Crews hang a small underwater vehicle by a quick link at the stern of its guard cage, and this part gives the link its hold. It joins the outside of the cage's top rail, a 6 mm stainless tube that curves there to an outside radius of 45 mm in the horizontal plane. The link is made of 3 mm wire, 11.4 mm wide inside, and must swing freely behind the rail. The load is 60 N, astern and 26 degrees upward, since the vehicle tilts as it hangs. It is always wet, often with sea water. 250 a year.

The link wants a flat tongue and the rail an upright face to weld to, so this is a small angle in 2 mm sheet, laser cut and bent once. It is 316, like the rail, for the weld and the sea.

The tongue is 23 mm wide and reaches 21 mm behind the rail. An 8 mm hole, 13 mm out, lets the 3 mm wire swing, and 4 mm of metal remain behind it. Even if the whole 60 N pulled straight up, the root would see only 60 × 13 / (23 × 2² / 6) = 51 MPa. The outer corners are rounded to 4 mm for hands and ropes.

The upright is 9 mm high and touches the tube at 7.5 mm, above the bend, where it is flat. The rail curves away from it: at the tab's edges the gap is 11.5² / (2 × 45) = 1.5 mm, which the weld has to fill. That is the spot to watch in production.

The model, in CadQuery:

```python
"""Tow tab. Its upright's outer face, on x = 0, is welded to the upper hoop."""

import cadquery as cq

TAB_W = 23
TAB_T = 2
TAB_L = 21
TAB_H = 9
TAB_HOLE = 8
TAB_HOLE_AT = 13

result = (
    cq.Workplane("XZ")
    .moveTo(-TAB_L, 0)
    .lineTo(-2 * TAB_T, 0)
    .tangentArcPoint((0, 2 * TAB_T), relative=False)
    .lineTo(0, TAB_H)
    .lineTo(-TAB_T, TAB_H)
    .lineTo(-TAB_T, 2 * TAB_T)
    .tangentArcPoint((-2 * TAB_T, TAB_T), relative=False)
    .lineTo(-TAB_L, TAB_T)
    .close()
    .extrude(TAB_W / 2, both=True)
    .edges("|Z and <X")
    .fillet(4)
    .faces("<Z")
    .workplane(origin=(-TAB_HOLE_AT, 0, 0))
    .hole(TAB_HOLE)
)
```
